Near the tip of an underwater vehicle's tether arm, a 20 mm tether has to be led along the inside of the arm. The arm is an aluminium channel, open downward, 74 mm wide and 42 mm deep inside, with 9 mm radii in its corners and a 6 mm web. On top of the web lies a pad eye with a 4 mm base and holes for four M6 × 25 screws, 56 mm apart along the arm and 40 mm across. This part takes those screws from below. The pad eye can be pulled sideways with 1.6 kN, about 23 mm above its base. Seawater; six a year.

One block does both jobs: it guides the tether and is the nut for the pad eye. It is sawn from 6061-T6 bar, 76 × 56 × 32 mm, and drilled. Between the channel's corner radii the web is flat for 74 − 18 = 56 mm, so the block is just that wide and beds fully.

The bore is 22 mm, 1 mm clear all round the tether, and opens to 27 mm at both ends so that no sharp edge cuts the sheath. It leaves 5 mm of metal above and below.

The four M6 threads run right through, 6 mm clear of the bore. After pad eye and web, 15 mm of each screw is in thread. The side pull tips the pad eye with 1,600 × 23 = 37 N m, or about 460 N on each of two screws, which is little for that depth.

CAD program (CadQuery, mm):

```python
"""Tether fairlead. Leads the tether under the arm's tip, and takes the screws of the pad eye above it"""

import cadquery as cq

PAD_SCREWS = 56
TETHER_D = 20
CLAMP, CLAMP_SCREW_Y = (76, 56, 32), 20

HOLE_D, SINK_D = TETHER_D + 2, TETHER_D + 7

result = (
    cq.Workplane("XY")
    .box(*CLAMP)
    # Tapped holes are drawn at the thread's diameter.
    .faces(">Z")
    .workplane(origin=(0, 0, 0))
    .rarray(PAD_SCREWS, 2 * CLAMP_SCREW_Y, 2, 2)
    .hole(6)
    .faces(">X")
    .workplane(origin=(0, 0, 0))
    .hole(HOLE_D)
    .faces("<X or >X")
    .edges("%CIRCLE")
    .chamfer((SINK_D - HOLE_D) / 2)
)
```
